- Job: turn the track belt of a small underwater robot from a motor shaft.
- Datum: the belt's inner edge, outward positive.
- Belt: HTD 5M, 18 mm wide, from 0 to 18 mm. Other wheels stop it from running inward; outward it must be stopped here.
- Speed: the shaft turns at 56 rpm, and the rollers, with 40 teeth, should turn at about 50 rpm.
- Ball race: 25 x 37 x 7 mm, from 5.5 to 12.5 mm, on a fixed post that comes from the inner side. It carries the belt's pull. The post ends at 12.3 mm and is hollow, 20.5 mm across inside.
- Drive: a hexagon pin, 13 mm across flats, comes through the post and ends at 19.5 mm. It may run slightly out of true.
- Outboard: a fixed thrust ring, 12.6 to 16 mm across, at 22.5 mm.
- Torque: 1.8 N m rated, 4 N m peak, in both directions.
- Runs wet, with fine sand and no grease.
- 40,000 a year.

The ratio sets the teeth: 40 x 50/56 gives 36. At the 28.6 mm pitch radius the peak of 4 N m is a belt pull of 140 N. Acetal runs wet without grease and moulds teeth accurately.

- The race sits under the middle of the belt, so the pull does not tip the pulley. Its seat narrows with the draft from 37.08 mm at the bead to 36.91 mm at the shoulder, so it grips the 37 mm race over the outer half only, and a 0.4 mm bead snaps over it.
- A gap of 2 to 2.6 mm parts the seat's ring from the toothed rim. Both walls stay thin and even, which keeps sink marks off the teeth.
- The hexagon socket is 13.3 to 13.5 mm across flats. That play lets the pin run out of true without loading the race.
- A single flange, 62 mm across, stands on the outer side, about 1.2 mm higher than the belt's back. The tool parts there.
- The hub ends at 22 mm, 0.5 mm short of the thrust ring.

CAD program (FreeCAD, mm):

```python
"""Drive pulley. Its origin is the inner edge of the belt."""

import FreeCAD as App
import Part
from FreeCAD import Vector
from math import cos, degrees, pi, radians, sin, sqrt, tan

DRAFT = 0.7
BELT_PITCH, BELT_X, BELT_W = 5, 164.5, 18
TOOTH_H = 2.06
TOOTH_R = 1.49
PITCH_LINE = 0.57
DRIVE_TEETH = 36
BEARING_X = 170
BEARING_D = 37
BEARING_W = 7
RACE_SEAT, BEAD = BEARING_D - 0.09, 0.4  # each wheel grips its race, and a bead snaps over it
PIN_AF, PIN_X, PIN_L = 13, 144, 40
Z = Vector(0, 0, 1)


def lean(length, draft=DRAFT):
    return length * tan(radians(draft))


def polar(r, angle):
    return r * cos(radians(angle)), r * sin(radians(angle))


def hexagon(af):
    return [polar(af / sqrt(3), 60 * k) for k in range(6)]


def post(at, way, d, length, draft=DRAFT):
    """A boss, or the pin that cores a hole: d across at its root, narrowing along way."""
    return Part.makeCone(d / 2, d / 2 - lean(length, draft), length, at, way)


def outline(points):
    return Part.Face(Part.makePolygon([Vector(x, 0, z) for x, z in points + points[:1]]))


def tapered(wide, narrow, z0, z1):
    """A drafted prism between two outlines of as many corners."""
    wires = [Part.makePolygon([Vector(x, y, z) for x, y in points + points[:1]])
             for points, z in ((wide, z0), (narrow, z1))]
    return Part.makeLoft(wires, True, True)


def pitch_r(teeth):
    return teeth * BELT_PITCH / (2 * pi)


def toothed(teeth, root_z, tip_z):
    """An HTD 5M rim with a groove on +x, drafted from root_z toward tip_z."""
    def ring(z):
        less = lean(abs(z - root_z), 0.55)
        tip, r, step = pitch_r(teeth) - PITCH_LINE - less, TOOTH_R + 0.14 + less, 360 / teeth
        waist = tip - TOOTH_H - 0.14 + r - 0.2
        groove = [(tip, -r - 0.2), (waist, -r), (tip - TOOTH_H - 0.14, 0), (waist, r), (tip, r + 0.2)]
        edges = []
        for k in range(teeth):
            p = [Vector(*polar(radius, k * step + degrees(across / tip)), z) for radius, across in groove]
            land = [Vector(*polar(tip, (k + 0.5) * step), z),
                    Vector(*polar(tip, (k + 1) * step + degrees(groove[0][1] / tip)), z)]
            edges += [Part.LineSegment(p[0], p[1]).toShape(), Part.Arc(p[1], p[2], p[3]).toShape(),
                      Part.LineSegment(p[3], p[4]).toShape(), Part.Arc(p[4], land[0], land[1]).toShape()]
        return Part.Wire(edges)
    return Part.makeLoft([ring(root_z), ring(tip_z)], True, True)


seat, web, socket = BEARING_X - BELT_X, BELT_W + 0.5, PIN_X + PIN_L + 0.3 - BELT_X
r = RACE_SEAT / 2
bead = [(r + 0.5, seat - 3), (r - BEAD, seat - 0.6), (r - BEAD, seat - 0.1), (r + lean(BEARING_W), seat - 0.05)]
pulley = outline([(0, web + 3.5), (9, web + 3.5), (9.1, web + 2.2), (31, web + 2.2), (31, web + 0.4), (27.8, web), (20.9, web), (20.5, seat - 3),
                  *bead, (r, seat + BEARING_W), (17.5, seat + BEARING_W), (17.3, web), (9.6, web), (9.4, 9), (0, 9)]).revolve(Vector(0, 0, 0), Z, 360)
rim = toothed(DRIVE_TEETH, web + 0.5, -1).cut(post(Vector(0, 0, -1), Z, 46.2, web + 2))
pulley = pulley.fuse(rim)
pulley = pulley.cut(tapered(hexagon(PIN_AF + 0.5), hexagon(PIN_AF + 0.3), 9, socket))

result = pulley
Part.show(result)
```
